Propellers on a spraying drone get replaced in the field. Each is a woven carbon propeller with a flat hub, 38 mm across and 7 mm thick, lying on a motor. This part goes on top, under the screw heads, and holds the hub down.

Requirements, from the rotor's axis:
- Four M3 button-head screws, 16 mm long, on a 20 mm circle, into threads 8.8 mm deep in the motor. Heads are 5.7 mm across, and each screw is tightened to about 1,000 N.
- The hub has a 10 mm centre hole. The motor's pilot in it ends 2 mm below the hub's top.
- Lift up to 95 N and torque up to 3 Nm, at up to 6,000 rpm.
- It must not crush the carbon or upset the balance.
- Rain and spray. 1,200 a year.

Set straight on the carbon, each screw head would press 1,000 N on about 16 mm², or 61 MPa. A plate spreads the load. At 34 mm across it bears on some 790 mm², which is 5 MPa on average. Near the screws it is more: through 3 mm of plate a head's load widens at some 30° to a circle about 9 mm across. Less the hole that is 57 mm², or about 18 MPa, still under a third of what the bare heads would press.

The clamping also carries the torque. Four screws x 1,000 N x 0.15 friction x 10 mm radius give 6 Nm at the hub's lower face, against 3 Nm needed.

At 3 mm thick, plate and hub together take 10 mm of the 16 mm screws. That leaves 6 mm, two diameters, in the motor's threads.

The plate is turned from 6061-T6 bar, so it is round about its own axis, and the four 3.4 mm holes are evenly spaced. The pilot ends below it, so only the screws centre it on the rotor, and in their holes it can sit 0.2 mm off. At 6.8 g that is 1.4 g·mm, as much as 5 mg on the tip of a 305 mm blade. Balance grade G6.3 allows 10 µm at 6,000 rpm, or 2.5 g·mm for the whole rotor of some 250 g. The motor's bell, magnets and shaft, some 160 g balanced to that grade, may already use 1.6. With the plate that makes 3.0, so as drawn it can upset the balance. It needs a spigot underneath, 9.95 mm across and 1.5 mm long, that centres it in the hub's hole and stays clear of the pilot. Then it sits at most 0.04 mm off, which is 0.3 g·mm. The top edge has a 1 mm chamfer, the centre a 4 mm hole, and the surface is anodised against the spray.

The part in FreeCAD (millimetres):

```python
"""Clamp plate."""

import FreeCAD as App
import Part
from FreeCAD import Vector
from math import cos, radians, sin

PROP_PCD = 20
PROP_PLATE_D = 34
PROP_PLATE_T = 3
CLEAR = {3: 3.4, 4: 4.5, 5: 5.5, 6: 6.6}


def polar(radius, angle):
    a = radians(angle)
    return radius * cos(a), radius * sin(a)


PROP_POINTS = [polar(PROP_PCD / 2, 45 + 90 * k) for k in range(4)]
PROP_PLATE_BORE = 4

plate = Part.makeCylinder(PROP_PLATE_D / 2, PROP_PLATE_T)
top_edge = [e for e in plate.Edges if abs(e.CenterOfMass.z - PROP_PLATE_T) < 1e-6]
plate = plate.makeChamfer(1, top_edge)

holes = [Part.makeCylinder(PROP_PLATE_BORE / 2, PROP_PLATE_T + 2, Vector(0, 0, -1))]
holes += [Part.makeCylinder(CLEAR[3] / 2, PROP_PLATE_T + 2, Vector(x, y, -1)) for x, y in PROP_POINTS]

result = plate.cut(holes)
Part.show(result)
```
